- One link of a roller shutter that closes a delivery robot's cargo hold.
- Links repeat every 25 mm, as the sprockets demand.
- Datum: the hold's centre line.
- The tracks' inner faces are at ±239 mm. Each has a groove 6 mm wide and 7.3 deep, in which round pins of 5 mm run. The path bends through 90° at a radius of 60 mm.
- Sprocket teeth, from ±232 to ±235.5 mm, push on the same pins.
- The first link hooks on a lead rail that offers a 5 mm round bead on a 1.3 mm neck.
- A 2.5 mm sponge cord lies along each joint, and a rubber lip wipes the top face.
- Drive force: up to 85 N.
- Rain, grit, sun.
- Twenty a robot, so 20,000 a year.

Twenty thousand equal links, each with one section from end to end, call for an extrusion. In 6063 the hinge comes out of the die too, so no joint needs a pin.

One edge ends in a 5 mm bead on a 1.3 mm neck. The other is a socket of 5.5 mm bore, open by 65°. Its mouth is only 3 mm wide, so the next bead can't pull out and is slid in from the end. In the bend neighbours turn by 2 × asin(12.5/60) = 24°, and the mouth leaves the neck about 31° that way.

The slat is 490 mm long. Beyond ±229 mm everything but the bead is milled off. Those 16 mm stubs run in the tracks, with 1.3 mm of end play, and the sprockets' teeth reach them in the gap beside the tracks. The notches have 2.5 mm corners for the cutter.

The skin is 1.4 mm thick and flat on top for the lip, but for a V groove 0.4 mm deep along it. The slats are painted.

The part in FreeCAD (millimetres):

```python
"""Slat."""

import math
import FreeCAD as App
import Part
from FreeCAD import Vector

SIDES = (-1, 1)
SLAT_PITCH = 25
SLAT_HALF = 229
PIN_HALF = 245
BEAD_R = 2.5


def sin(degrees):
    return math.sin(math.radians(degrees))


def cos(degrees):
    return math.cos(math.radians(degrees))


def at(y, z):
    """A point on the slat's left end."""
    return Vector(-PIN_HALF, y, z)


def polar(r, angle):
    return at(r * cos(angle), r * sin(angle))


def arc(a, b, c):
    return Part.Arc(a, b, c).toShape()


SLAT_TOP = BEAD_R + 1.65


def slat_section():
    """y runs forward from the rear hinge to the bead, which turns in the next slat's socket."""
    pitch, top, neck = SLAT_PITCH, SLAT_TOP, SLAT_PITCH - 5
    under, socket = top - 1.4, BEAD_R + 0.25
    bead_y = pitch - math.sqrt(BEAD_R**2 - 0.65**2)    # where the web meets the bead
    socket_y = math.sqrt(top**2 - under**2)            # where the socket meets the underside

    edges = [arc(polar(top, 160), polar(top, 125), at(0, top))]
    edges += Part.makePolygon([at(0, top), at(9.2, top), at(10, top - 0.4), at(10.8, top), at(neck - 1, top)]).Edges
    edges.append(arc(at(neck - 1, top), at(neck - 1 + cos(45), top - 1 + sin(45)), at(neck, top - 1)))
    edges += Part.makePolygon([at(neck, top - 1), at(neck, 0.65), at(bead_y, 0.65)]).Edges
    edges.append(arc(at(bead_y, 0.65), at(pitch + BEAD_R, 0), at(bead_y, -0.65)))
    edges += Part.makePolygon([at(bead_y, -0.65), at(neck - 1.4, -0.65), at(neck - 1.4, under), at(socket_y, under)]).Edges
    edges.append(arc(at(socket_y, under), polar(top, -45), polar(top, 225)))
    edges.append(Part.makeLine(polar(top, 225), polar(socket, 225)))
    edges.append(arc(polar(socket, 225), polar(socket, 12.5), polar(socket, 160)))
    edges.append(Part.makeLine(polar(socket, 160), polar(top, 160)))
    return Part.Face(Part.Wire(edges))


def slat_notch(side):
    """Only the beads run on into the tracks."""
    near, far, root, end = -12, SLAT_PITCH - BEAD_R + 0.1, side * SLAT_HALF, side * (PIN_HALF + 6)
    r, z = 2.5, -5
    a = Vector(root, far - r, z)
    b = Vector(root + side * r * (1 - cos(45)), far - r + r * sin(45), z)
    c = Vector(root + side * r, far, z)
    edges = [arc(a, b, c)]
    edges += Part.makePolygon([c, Vector(end, far, z), Vector(end, near, z), Vector(root, near, z), a]).Edges
    return Part.Face(Part.Wire(edges)).extrude(Vector(0, 0, 10))


result = slat_section().extrude(Vector(2 * PIN_HALF, 0, 0))
for s in SIDES:
    result = result.cut(slat_notch(s))

Part.show(result)
```
